- Holds a cooling fan upright behind the vents in a rounded corner of a robot hand's body.
- Datum: the corner's centre on the floor plate; X points outward to the vents, Z up.
- Fan: 25 × 25 × 6, holes 2.8 on a 20 mm square. Its centre belongs at z 16, level with the vents, blowing along X.
- Floor plate: two M2.5 threads at (8.5, ±4.5).
- Outer wall: inside radius 25 about the datum axis.
- Overhead, a gear 36.8 across turns about the same axis at z 31.5.
- Load: the fan's 5 g, plus the arm's jolts. Warm, dry air.
- Only 20 a year, and the fan should be replaceable.

For 20 light brackets a year any tool would cost more than the parts, so this is printed in nylon powder, which also forms the nut pockets for nothing.

It is an L, 2.5 thick. The upright stands from x 18 to 20.5, with the fan against its inner face; at its edges it still clears the curved wall by about 1 mm. It ends level with the fan at z 28.5, 3 below the gear. A 22 mm opening lets the air through.

The foot runs inward under the fan to x 4, so its two screws sit in front of the fan, where a driver reaches them. The fan's lower edge clears the foot by 1 mm.

Two M2 screws through the upper corners are enough for 5 g. Their nuts lie in notches on the far side, over 1.5 mm of wall. A notch's edge stands 2.2 from the screw, just less than the 2.3 that a full-size nut's corner needs. But the screw has 0.35 of play in its 2.7 hole, so the nut can move out to 2.55 from that edge and turn. Hold each nut with fine pliers, from the notch's open corner, while its screw is tightened.

CAD program (CadQuery, mm):

```python
"""Fan bracket. The fan lies against its inner face. Two screws pass through both, into nuts that lie in the notched corners. The notches don't stop the nuts from turning: hold them while the screws are tightened."""

import math
import cadquery as cq

LOWER_T = 4
LOWER_Z = 8
VENT_Z = 28


def both_sides(*points):
    return [(x, side * y) for x, y in points for side in (-1, 1)]


FAN = 25
FAN_T = 6
FAN_PITCH = 20
FAN_R = 12
BRACKET_T = 2.5
FAN_NUT_SEAT = 1.5  # the bracket's thickness under the nuts
BRACKET_SCREWS = both_sides((8.5, 4.5))
CLEAR = {2: 2.2, 2.5: 2.7, 3: 3.4, 6: 6.6}

FAN_SCREWS = [(side * FAN_PITCH / 2, FAN_PITCH / 2) for side in (-1, 1)]
FAN_PLANE = cq.Plane((FAN_R, 0, VENT_Z - LOWER_Z - LOWER_T), xDir=(0, 1, 0), normal=(1, 0, 0))

wall = cq.Workplane(FAN_PLANE).workplane(offset=FAN_T)

upright = cq.Workplane("XY", origin=(FAN_R + FAN_T, 0, 0)).box(
    BRACKET_T, FAN, FAN_PLANE.origin.z + FAN / 2, centered=(False, True, False)
)
foot = (
    cq.Workplane("XY", origin=(4, 0, 0))
    .box(FAN_R + FAN_T + BRACKET_T - 4, 19, BRACKET_T, centered=(False, True, False))
    .edges("|Z")
    .fillet(2)
)
openings = (
    wall.circle(FAN / 2 - 1.5)
    .pushPoints(FAN_SCREWS)
    .circle(CLEAR[2.5] / 2)
    .extrude(BRACKET_T)
)
notches = (
    wall.workplane(offset=FAN_NUT_SEAT)
    .pushPoints([(x + math.copysign(0.8, x), y + 0.5) for x, y in FAN_SCREWS])
    .rect(6, 6)
    .extrude(BRACKET_T)
)
screw_holes = cq.Workplane("XY").pushPoints(BRACKET_SCREWS).circle(2.9 / 2).extrude(BRACKET_T)

result = upright.union(foot).cut(openings).cut(notches).cut(screw_holes)
```
